- The point where a push rod takes hold of a rover's tilting camera mast.
- Datum: the flat back face of the mast's crosspiece, at the plane where the rod's pivot screw seats.
- The crosspiece is a slotted aluminium profile, 40 mm wide. An 8 mm slot runs along the middle of its back and takes M4 slot nuts.
- Pivot: a 5 mm shoulder screw with an M4 thread 6 mm long. Its axis is parallel to the slot, 11 mm off the back face. The rod runs 2.6 mm outside the seating plane.
- From that plane the slot runs on for 39 mm, and the back face is free for 41 mm.
- Load: 170 N square to the face with the mast down; 120 N, 53 degrees off square, with it up.
- It must not turn or creep along the slot.
- One a year.

With the mast up, 120 x sin 53° = 96 N pulls across the slot, outside the foot. On one screw the lug could swing round. I use two, 15 and 31 mm from the pivot's face. The second then holds 96 x 17.6 / 16 = 106 N against turning, which an M4 does easily.

An L is all this needs, so I saw 16 mm off a 40 x 20 x 5 mm angle of 6063-T6. One piece a year is not worth milling from solid. The long leg lies along the slot and just fits the free length; the short one stands up and takes the pivot.

Its M4 thread goes through the full 5 mm, at 11 mm height. The same 96 N tries to roll the foot over its edge: 96 x 11 / 8 = 132 N, shared by the two screws. Holes of 4.5 mm leave room to line the lug up with the rod before tightening.

The model, in CadQuery:

```python
"""Mast lug."""

import cadquery as cq

LUG_ANGLE, LUG_T, LUG_L, LUG_EYE, LUG_SCREWS = (40, 20), 5, 16, 11, (15, 31)

foot, high = LUG_ANGLE
lug = (
    cq.Workplane("YZ", origin=(-LUG_L / 2, 0, 0))
    .polyline([(0, 0), (foot, 0), (foot, LUG_T), (LUG_T, LUG_T), (LUG_T, high), (0, high)])
    .close()
    .extrude(LUG_L)
)

eye = cq.Workplane("XZ").center(0, LUG_EYE).circle(4 / 2).extrude(-LUG_T)
screws = cq.Workplane("XY").pushPoints([(0, y) for y in LUG_SCREWS]).circle(4.5 / 2).extrude(LUG_T)

result = lug.cut(eye).cut(screws)
```
